Design the flooded reflector for a sealed deep-sea flash head, so that light thrown sideways goes down to the seabed. Heights run down from the lamp's mounting face.

It grips the head's 56 mm round body between about 130 and 160 mm, over rubber tape that is 0.6 mm thick before it is squeezed. It is slid on from above. Lower down it must clear a flange and retainer 85 mm across, from 172 to 199 mm, and surround a glass dome that ends at 241 mm. A guard ring of 214 mm inside diameter lies round it at 256 mm. Seawater fills both sides, so pressure does not load it. The crew takes it off to clean it. Two a year.

With water on both sides, thin sheet is enough. Soft 3003 aluminium spins well over a simple former and polishes bright; a press die would make no sense for two a year.

The neck is 57 mm inside, which leaves 0.5 mm for the tape and squeezes it slightly. It has two slits, 3 mm wide and 13 mm high, so a hose clamp can close it and, with the head off its plate, the crew can free it with a screwdriver.

From the neck the bell opens in one arc. At the flange's upper edge it is already 47 mm in radius, nearly 5 mm clear. It runs down to 260 mm, so the glass ends 19 mm inside it, sheltered and surrounded by the mirror.

A flat rim, 210 mm across, stiffens the 1.2 mm sheet and stays 2 mm inside the guard ring. Neck and rim turn with 4.8 mm radii, which the sheet follows without cracking.

The part in build123d (millimetres):

```python
"""Reflector."""

from build123d import *

HEAD_D = 56
HEAD_FLANGE_D = 85
REFLECTOR_D, REFLECTOR_T, REFLECTOR_Z, REFLECTOR_NECK = 210, 1.2, 136, 16
REFLECTOR_BELL = ((66, 199), (89, 260))  # radius and depth under the lamp plate
TAPE_T = 0.5
SLIT = (3, 13)


def reflector_inside():
    """The reflector's inner face as a line of (radius, z): neck, bell and rim."""
    neck = HEAD_D / 2 + TAPE_T
    shoulder, rim = (neck, REFLECTOR_Z + REFLECTOR_NECK), REFLECTOR_BELL[1]
    with BuildSketch() as mandrel:
        with BuildLine():
            Polyline(shoulder, (neck, REFLECTOR_Z), (0, REFLECTOR_Z), (0, rim[1] + 1), (REFLECTOR_D / 2, rim[1] + 1), (REFLECTOR_D / 2, rim[1]), rim)
            ThreePointArc(shoulder, *REFLECTOR_BELL)
        make_face()
        fillet([mandrel.vertices().sort_by_distance(corner)[0] for corner in (shoulder, rim)], 4 * REFLECTOR_T)
    return Wire(mandrel.edges().filter_by(lambda e: REFLECTOR_Z < e.center().Y < rim[1] + 0.1 and e.center().X > 1))


inside = reflector_inside()
with BuildPart() as reflector:
    wall = Face(inside.offset_2d(REFLECTOR_T, side=Side.RIGHT if (inside @ 0).Y < (inside @ 1).Y else Side.LEFT))
    revolve(Plane.XZ * wall, Axis.Z)
    with BuildSketch(Plane.XY.offset(REFLECTOR_Z)):
        Rectangle(SLIT[0], HEAD_FLANGE_D)
    extrude(amount=SLIT[1], mode=Mode.SUBTRACT)

result = reflector.part
```
